Three spur gears run in grease on the side of a robot's wrist, under a cast aluminium cover. Design the seal between the cover and the machined face it sits on.

Measure x from the first gear's axis towards the tool, z across:

- Cover flange: x from -48 to 128, z from -48 to 48, 9 mm thick and 7 under the screw heads, corners rounded 47 mm at the low end and 26 mm at the other.
- Gears: 50 mm across, centred at x = 0, 46 and 92. The cover's room around them is a slot of 28 mm radius from x = 0 to 92.
- Bores in the face below: 68 mm at x = 0, 42 mm at x = 92.
- M5 screws at x = -26, z = ±32; x = 40, z = ±41; x = 104, z = ±40.

The cover should settle 0.8 mm off the face. There is no pressure beyond that of greasing. The wrist tips every way up. 300 a year.

A flat sheet gasket suits this joint: the flange is wide, the pressure low, and neither casting then needs a groove. NBR stands up to grease and oil mist.

I take 1 mm sheet. Settled at 0.8 mm it is squeezed by a fifth, enough to follow a 9 mm flange between screws 64 to 80 mm apart.

The outline is the flange's own, so it can be lined up by eye. The opening follows the cover's slot at 28 mm radius, which leaves 3 mm to the gear tips. Over the 68 mm bore the inner 6 mm of rubber has nothing beneath it, but 14 mm of land remains outside the bore on the straight sides. The land is narrowest at the two screws at x = -26, where 4.5 mm parts the bore from the screw hole. The screw clamps hardest right there and the pressure is low, so that still seals.

The six holes are 5.5 mm, with at least 4 mm of rubber to the outer edge, so they shouldn't tear out in handling. One steel-rule die cuts outline, slot and holes in a single stroke.

The part in CadQuery (millimetres):

```python
"""Cover gasket. Under the gear cover. Drawn flat: x from the first gear's axis towards the tool, y across (z on the wrist), z through the sheet"""

import cadquery as cq

CLEAR = {3: 3.4, 4: 4.5, 5: 5.5, 6: 6.6, 8: 9, 10: 11, 12: 13.5, 16: 17.5, 20: 22}
CHEEK_R = 48
CHEEK_END = 128
SPUR_SPAN = 92
CHEEK_SCREWS = [(x, s * z) for x, z in ((-26, 32), (40, 41), (104, 40)) for s in (1, -1)]
SPUR_ROOM_R = 28
GASKET_T = 1


result = (
    cq.Workplane("XY")
    .center((CHEEK_END - CHEEK_R) / 2, 0)
    .rect(CHEEK_END + CHEEK_R, 2 * CHEEK_R)
    .extrude(GASKET_T)
    .edges("|Z and <X")
    .fillet(CHEEK_R - 1)
    .edges("|Z and >X")
    .fillet(26)
    .faces(">Z")
    .workplane(origin=(0, 0, 0))
    .pushPoints([(SPUR_SPAN / 2, 0)])
    .slot2D(SPUR_SPAN + 2 * SPUR_ROOM_R, 2 * SPUR_ROOM_R)
    .cutThruAll()
    .faces(">Z")
    .workplane(origin=(0, 0, 0))
    .pushPoints(CHEEK_SCREWS)
    .hole(CLEAR[5])
)
```
